Design the front section of a robot's forearm, 100 mm long. It carries the wrist's roll drive and the outer bearing of its hollow shaft. Datum: the roll axis, at the rear face.

Rear: the forearm housing has four M5 threads at ±42 across and ±45 up and down, and two 5 mm dowels at ±25, 55 above. The gear unit sits inside the housing, with a 90 mm pilot seated 3 mm deep in your part and twelve M3 screws on an 84 mm circle. Its 70 mm output and a 74 mm disc turn inside your part. A motor bracket hangs from two M4 screws at ±28, 47 below.

Front: a 6812 bearing (60 x 78 x 10) flush with the face, on a shaft that is 64 mm thick behind it. The wrist's 114 mm collar turns 1 mm ahead of the face. A 3 mm dimple on the left side (seen from the rear), 5 mm behind the face and level with the axis, marks the roll's zero. Only the front face can be reached to fix the section.

The housing is 108 mm wide, from 67 above to 75 below the axis. The elbow drive can bend the forearm with 204 N m. 20 a year.

Two coaxial seats at the ends of a hollow body call for a casting that is milled only at its ends. It is A356, sand cast on its side and parted through the roll axis. One core, held by a print at each end, makes the room inside; its two necks become the openings for disc and shaft.

The outside continues the housing's lines and tapers to about 62 above and 61 below the axis. The cavity is 92 mm across, which leaves 8 mm at the sides. The end walls are 12 and 14 mm thick: the rear one holds the gear's threads, the front one the 10 mm deep bearing seat. A 72 mm neck behind that seat leaves a 3 mm shoulder.

Since only the front can be reached, four M5 x 100 screws run the whole length, with sunk heads. Their holes are drilled from both ends. The upper pair, about 120 mm above the lower edge, takes 0.85 kN a screw.

The part in CadQuery (millimetres):

```python
"""Extender. The origin is on the elbow's axis, with x to the front and z up: the rear face is at x = 180, and the roll axis at z = 42."""

import math
import cadquery as cq

GLUE_GAP = 0.03  # for retaining compound round a bearing
LEAD = 0.5  # lead-in chamfer
DRAFT = 1.2
MARK_D = 3
ELBOW_OFFSET = 42
HOUSING_HALF = 54
HOUSING_EDGE = 22
UPPER_ARM = [(0, 0, 58), (330, 14, 26), (330, 76, 26), (70, 88, 26), (-30, 62, 48)]  # circles that its side view wraps
HOUSING_END = 180
EXTENDER_END = 280
DISC_D = 74
WRIST_BEARING = (60, 78, 10)
GEAR_4_D, GEAR_4_CIRCLE, GEAR_4_COUNT = 90, 84, 12  # the still part: diameter, screw circle, screws
GEAR_4_SUNK = 3
MOTOR_4_Z = ELBOW_OFFSET - 47.4


def side_view(circles):
    """The side view that wraps a chain of circles (x, z, radius) anticlockwise."""
    runs = []
    for (x0, z0, r0), (x1, z1, r1) in zip(circles, circles[1:] + circles[:1]):
        a = math.atan2(z1 - z0, x1 - x0) - math.acos((r0 - r1) / math.hypot(x1 - x0, z1 - z0))
        runs.append((a, (x0 + r0 * math.cos(a), z0 + r0 * math.sin(a)), (x1 + r1 * math.cos(a), z1 + r1 * math.sin(a))))
    view = cq.Workplane("XZ").moveTo(*runs[-1][2])
    for (x, z, r), (a0, _, _), (a1, end, onward) in zip(circles, runs[-1:] + runs, runs):
        a = a0 + (a1 - a0) % math.tau / 2
        view = view.threePointArc((x + r * math.cos(a), z + r * math.sin(a)), end).lineTo(*onward)
    return view.close()


def drafted(circles, half, edge):
    """A side view drafted both ways from y = 0, with rounded edges at its ends."""
    side = side_view(circles).extrude(half, taper=DRAFT).faces("<Y").edges().fillet(edge)
    return side.mirror("XZ", union=True)


def revolved(profile):
    """A solid of revolution about the roll axis, from (x, radius) corners."""
    return cq.Workplane("XY", origin=(0, 0, ELBOW_OFFSET)).polyline(profile).close().revolve(360, (0, 0), (1, 0))


# The one flowing body from which housing, lid and extender are cut
skin = drafted(UPPER_ARM, HOUSING_HALF, HOUSING_EDGE).intersect(
    cq.Workplane("XY")
    .box(EXTENDER_END - HOUSING_END, 120, 200, centered=(False, True, True))
    .translate((HOUSING_END, 0, ELBOW_OFFSET))
)

# The core, whose necks run on as its prints
rear, front = HOUSING_END + 12, EXTENDER_END - 14
well = drafted([(rear + 10, -10, 4), (front - 6, -10, 4), (front - 6, 93, 4), (rear + 10, 93, 4)], 32, 3)
room = revolved(
    [(rear - 40, 0), (rear - 40, 33), (rear - 0.5, 33), (rear, 46), (front, 46), (front + 0.5, 36), (front + 42, 36), (front + 42, 0)]
).union(well)

# Seats of the gear and the wrist bearing
gear_r = GEAR_4_D / 2
gear_floor = HOUSING_END + GEAR_4_SUNK
disc_r = DISC_D / 2 + 1
gear_seat = revolved(
    [
        (HOUSING_END, 0),
        (HOUSING_END, gear_r + LEAD),
        (HOUSING_END + LEAD, gear_r),
        (gear_floor, gear_r),
        (gear_floor, disc_r),
        (rear, disc_r),
        (rear, 0),
    ]
)
bearing_r = (WRIST_BEARING[1] + GLUE_GAP) / 2
bearing_floor = EXTENDER_END - WRIST_BEARING[2]
bearing_seat = revolved(
    [
        (EXTENDER_END, 0),
        (EXTENDER_END, bearing_r + LEAD),
        (EXTENDER_END - LEAD, bearing_r),
        (bearing_floor, bearing_r),
        (bearing_floor, 0),
    ]
)
link = skin.cut(room).cut(gear_seat).cut(bearing_seat)

# Rear face: sliding dowels, the motor bracket's M4 threads, and the gear's M3 threads
link = (
    link.faces("<X")
    .workplane(origin=(HOUSING_END, 0, 0))
    .pushPoints([(-25, 97), (25, 97)])
    .hole(5.05, 5)
    .faces("<X")
    .workplane(origin=(HOUSING_END, 0, 0))
    .pushPoints([(-28, MOTOR_4_Z), (28, MOTOR_4_Z)])
    .cboreHole(3.3, 4, 10.3, 11.7)
    .faces("<X")
    .workplane(offset=-GEAR_4_SUNK, origin=(HOUSING_END, 0, ELBOW_OFFSET))
    .polarArray(GEAR_4_CIRCLE / 2, 180 / GEAR_4_COUNT, 360, GEAR_4_COUNT)
    .hole(3, 12 - GEAR_4_SUNK)
)

# Front face: long M5 screws to the housing
link = (
    link.faces(">X")
    .workplane(origin=(EXTENDER_END, 0, ELBOW_OFFSET))
    .rarray(84, 90, 2, 2)
    .cboreHole(5.5, 10, 10)
)

# Zero mark
mark = cq.Workplane("XZ", origin=(EXTENDER_END - 5, HOUSING_HALF, ELBOW_OFFSET)).circle(MARK_D / 2).extrude(1)

result = link.cut(mark)
```
